Please design the piece that joins a gear motor to the plastic deck of a small robot. There are two in each robot, 10,000 a year.

Datum: the deck seat is z = 0 and the gearbox's flat inner face is the plane y = 0, with the gearbox on the +y side.

- Gearbox: two M3 bolts along y, at x = 0, z = 5.75 and 23.25. Their heads, 5.6 wide and 2.4 high, are on the −y side.
- Deck: two M3 screws at x = ±5, y = −10, with heads 7 wide, driven from above.
- The deck's recess is 0.5 deep and 18.4 along x, and runs from y = −15.2 to 0.2.
- Leads pass above z = 28.

The wheel pushes up 10 N at y = 29.4, with x = −20.5 on one side of the robot and 20.5 on the other. The motor stalls at 0.09 N m. The wheel mustn't visibly lean. Indoor use.

The wheel hangs 39.4 outboard of the deck screws, so stiffness matters most. I use an angle of 1.5 DC01 steel, stamped and bent, then zinc plated against rust. At 10,000 a year a progressive die pays.

The foot is 18 × 15 and fills the recess, which also squares the motor to the deck. The upright is 27 high, enough to carry both gearbox bolts.

The worst section is the foot across its two 3.2 holes: 10 × 39.4 / (11.6 × 1.5² / 6) = 91 MPa. The wheel's 20.5 offset along x adds about 24 MPa of shear. DC01 holds both.

The inside bend radius is 0.75, so the bend ends 2.25 above the seat. The lower bolt hole starts at 4.15. That leaves 1.9 of flat metal between them. This is less than the usual two thicknesses, so the hole is pierced after bending, or it could be pulled oval. The free corners are rounded to 2 for pupils' fingers.

CAD program (CadQuery, mm):

```python
"""Motor bracket. The foot lies on z = 0 toward -y, the gearbox against y = 0."""

import cadquery as cq

SIDES = (-1, 1)  # below and above the axle
WHEEL_D = 78
AXLE_Z = WHEEL_D / 2
DECK_Z = 25
M3_HOLE = 3.2
BOLT_X, BOLT_PITCH = 20.5, 17.5  # the gearbox's two holes for M3, from the wheel's axle; here they lie at x = 0
BOLTS = [(BOLT_X, side * BOLT_PITCH / 2) for side in SIDES]
BRACKET_T, BRACKET_R, BRACKET_W, BRACKET_FOOT, BRACKET_H, BRACKET_CORNER = 1.5, 0.75, 18, 15, 27, 2
BRACKET_Z = DECK_Z - 0.5
FOOT_HOLE_Y, FOOT_HOLE_PITCH = 10, 10

bracket = (
    cq.Workplane("YZ")
    .polyline([(0, 0), (0, BRACKET_H), (-BRACKET_T, BRACKET_H), (-BRACKET_T, BRACKET_T), (-BRACKET_FOOT, BRACKET_T), (-BRACKET_FOOT, 0)])
    .close()
    .extrude(BRACKET_W / 2, both=True)
    .edges(cq.selectors.NearestToPointSelector((0, 0, 0)))
    .fillet(BRACKET_R + BRACKET_T)
    .edges(cq.selectors.NearestToPointSelector((0, -BRACKET_T, BRACKET_T)))
    .fillet(BRACKET_R)
    .edges("(|Y and >Z) or (|Z and <Y)")
    .fillet(BRACKET_CORNER)
)
bracket = (
    bracket.copyWorkplane(cq.Workplane("XY"))
    .pushPoints([(way * FOOT_HOLE_PITCH / 2, -FOOT_HOLE_Y) for way in (-1, 1)])
    .circle(M3_HOLE / 2)
    .cutThruAll()
)
bracket = (
    bracket.copyWorkplane(cq.Workplane("XZ"))
    .pushPoints([(0, AXLE_Z - BRACKET_Z + y) for _, y in BOLTS])
    .circle(M3_HOLE / 2)
    .cutThruAll()
)

result = bracket
```
